Two clamp halves close the cable entry of a motor's connector hood and press its rubber grommet home. Design the upper half.

The datum is midway between two M4 threads, 46 mm apart, in a hood flange of 54.5 x 27 mm. The grommet, 36.5 x 21 mm, stands 1 mm proud of that flange. One cable lies 10 mm left of the datum, with a jacket of up to 9.5 mm; the other lies 8 mm right, up to 13 mm. Both run 1 mm below it and already carry large plugs.

The halves share 6 mm of depth and the screws. The lower half fills the outer 3 mm, except for a notch 30 mm wide, open at the top; in the inner 3 mm it needs one open at the bottom. Between the cables it rises 3.1 mm over the datum. The motor runs on 400 V, so both halves must be earthed through the hood. Expect oil mist; 12,000 a year.

Since the cables have plugs on, each half has to arrive from the side. This one drops over them from above.

It has two layers, each 3 mm thick. The inner layer is a full 54.5 x 27 mm plate with both screw holes, notched from below so that it straddles the cables. The outer layer is a tongue, 28.8 mm wide, which fills the lower half's notch with 0.6 mm free on each side. Together the halves surround both cables in both layers and back the grommet, but for narrow gaps where they meet.

The openings are 10 and 14 mm, larger than the jackets, so metal never bites a cable; the rubber does the gripping. The tongue's tips are cut short where they would run out to slivers beside the openings. They end 3.7 mm over the datum: 1.4 mm lower, the right one would be 0.2 mm wide, too thin to cast. Here it is 1.2 mm wide at the plate and, with the draft, 1.1 mm at its outer face. Where the tips are cut away, the plate behind them still backs the grommet.

The shape has no undercut. Its walls, and those of the screw holes, have 2 degrees of draft, without which the casting would drag in the die. The draft is taken off the metal away from the parting, 0.1 mm over each layer, so the gaps only grow. A380 is die cast, parted between plate and tongue, then tumbled and painted, except where the plate meets the hood and the lower half: bare metal there carries the earth. The 4.5 mm holes leave play for the M4 screws.

CAD program (CadQuery, mm):

```python
"""Upper cable clamp.
The origin is midway between the screws, on the face between plate and tongue, 3 mm outside the hood's flange; y is up and z points away from the hood."""

import math

import cadquery as cq

TIE_HOLE = 4.5
HOOD_W = 54.5
HOOD_H = 27
HOOD_CORNER_R = 4.5
ENTRY_T, ENTRY_SCREW_X, ENTRY_DROP = 3, 23, 1
ENTRIES = ((-10, 10), (8, 14))  # x and diameter: feedback cable, power cable
SPLIT_W, SPLIT_GAP, TONGUE_EDGE, TIP_CUT = 30, 0.6, 5, 4.7
DRAFT = 0.105  # taken off each wall over a layer's thickness: 2 degrees

(left, left_d), (right, right_d) = ENTRIES
left_r, right_r = left_d / 2, right_d / 2
x, y, r = HOOD_W / 2, HOOD_H / 2, HOOD_CORNER_R
edge_y = TONGUE_EDGE - ENTRY_DROP
tip_y = TIP_CUT - ENTRY_DROP
tongue_x = SPLIT_W / 2 - SPLIT_GAP

# where the tongue's edge meets the power cable's opening
edge_end = (right - math.sqrt(right_r**2 - TONGUE_EDGE**2), edge_y)
right_top = (right, right_r - ENTRY_DROP)


def drafted_layer(outline, height):
    """A layer from z = 0 to the given height, narrowing away from the parting."""
    far = outline.offset2D(-DRAFT)[0].moved(cq.Location((0, 0, height)))
    return cq.Workplane(obj=cq.Solid.makeLoft([outline, far], True))


plate = (
    cq.Workplane("XY")
    .moveTo(left - left_r, -y)
    .lineTo(left - left_r, -ENTRY_DROP)
    .tangentArcPoint((left, edge_y), relative=False)
    .lineTo(*edge_end)
    .threePointArc(right_top, (right + right_r, -ENTRY_DROP))
    .lineTo(right + right_r, -y)
    .lineTo(x - r, -y)
    .tangentArcPoint((x, r - y), relative=False)
    .lineTo(x, y - r)
    .tangentArcPoint((x - r, y), relative=False)
    .lineTo(r - x, y)
    .tangentArcPoint((-x, y - r), relative=False)
    .lineTo(-x, r - y)
    .tangentArcPoint((r - x, -y), relative=False)
    .close()
    .val()
)

tongue = (
    cq.Workplane("XY")
    .moveTo(tongue_x, tip_y)
    .lineTo(right + math.sqrt(right_r**2 - TIP_CUT**2), tip_y)
    .threePointArc(right_top, edge_end)
    .lineTo(left, edge_y)
    .tangentArcPoint((left - math.sqrt(left_r**2 - TIP_CUT**2), tip_y), relative=False)
    .lineTo(-tongue_x, tip_y)
    .lineTo(-tongue_x, y)
    .lineTo(tongue_x, y)
    .close()
    .val()
)

# each layer narrows away from the parting, which is at z = 0
clamp = drafted_layer(plate, -ENTRY_T).union(drafted_layer(tongue, ENTRY_T))

# the screw holes widen toward the hood
for screw_x in (-ENTRY_SCREW_X, ENTRY_SCREW_X):
    hole = cq.Solid.makeCone(
        TIE_HOLE / 2 + DRAFT, TIE_HOLE / 2, ENTRY_T, pnt=cq.Vector(screw_x, 0, -ENTRY_T)
    )
    clamp = clamp.cut(cq.Workplane(obj=hole))

result = clamp
```
